This shaft turns a toothed-belt pulley inside a closed housing at 600 rev/min, with up to 3 N m and a side pull of 376 N from the belt. From the pulley's middle: the pulley is 20 mm wide with a 10 mm bore and one M4 set screw at its middle; two ball bearings, 10 mm bore and 8 mm wide, start 14 mm out on either side, with a loose 4 mm spacer filling the gap on the plain side; a cover's outer face lies at 23.5 mm there, and on the other side a clamp coupling with a 10 mm bore begins at 26.5 mm, the next shaft's end standing at 43 mm. The pulley is put in the housing first and the shaft follows through one 26 mm bearing seat; 600 a year.

Because the shaft is pushed through a pulley that is already in place, it can have only one shoulder. That is 14 mm in diameter and 4 mm wide, between pulley and bearing on the driven side, and it passes the 26 mm seat. The loose spacer does the same job on the plain side.

The rest is 10 mm throughout, 63.5 mm long. It ends flush with the cover on one side. On the other it stands 13.5 mm into the coupling and stops 3 mm before the next shaft. A flat 8 mm long and 0.5 mm deep gives the set screw a seat.

The belt bends it between bearing centres 36 mm apart: 376 × 36 / 4 = 3.4 N m, or 36 MPa at the flat. Torque adds 15 MPa of shear. C45 bar takes that without hardening. The shaft is turned, the flat is milled, and both sides of the shoulder are ground for the bearing fits.

The part in CadQuery (millimetres):

```python
"""Drive shaft."""

import cadquery as cq

BLOCK_HALF = 22
PULLEY_W = 20
SHAFT_D, SHAFT_STUB, SHAFT_DRIVE, SHAFT_FLAT = 10, 23.5, 40, 4.5
BEARING_W = 8
SPACER_D, SPACER_L = 14, BLOCK_HALF - BEARING_W - PULLEY_W / 2

shaft = (
    cq.Workplane("XY", origin=(0, 0, -SHAFT_STUB))
    .circle(SHAFT_D / 2)
    .extrude(SHAFT_STUB + SHAFT_DRIVE)
    .edges("%CIRCLE")
    .chamfer(0.5)
)

# the shoulder between pulley and bearing
spacer = cq.Workplane("XY", origin=(0, 0, PULLEY_W / 2)).circle(SPACER_D / 2).extrude(SPACER_L)

flat = cq.Workplane("XY", origin=(-SHAFT_FLAT, 0, 0)).box(
    SHAFT_D - SHAFT_FLAT, 2 * SHAFT_D, 8, centered=(False, True, True)
).translate((SHAFT_FLAT - SHAFT_D, 0, 0))

result = shaft.union(spacer).cut(flat)
```
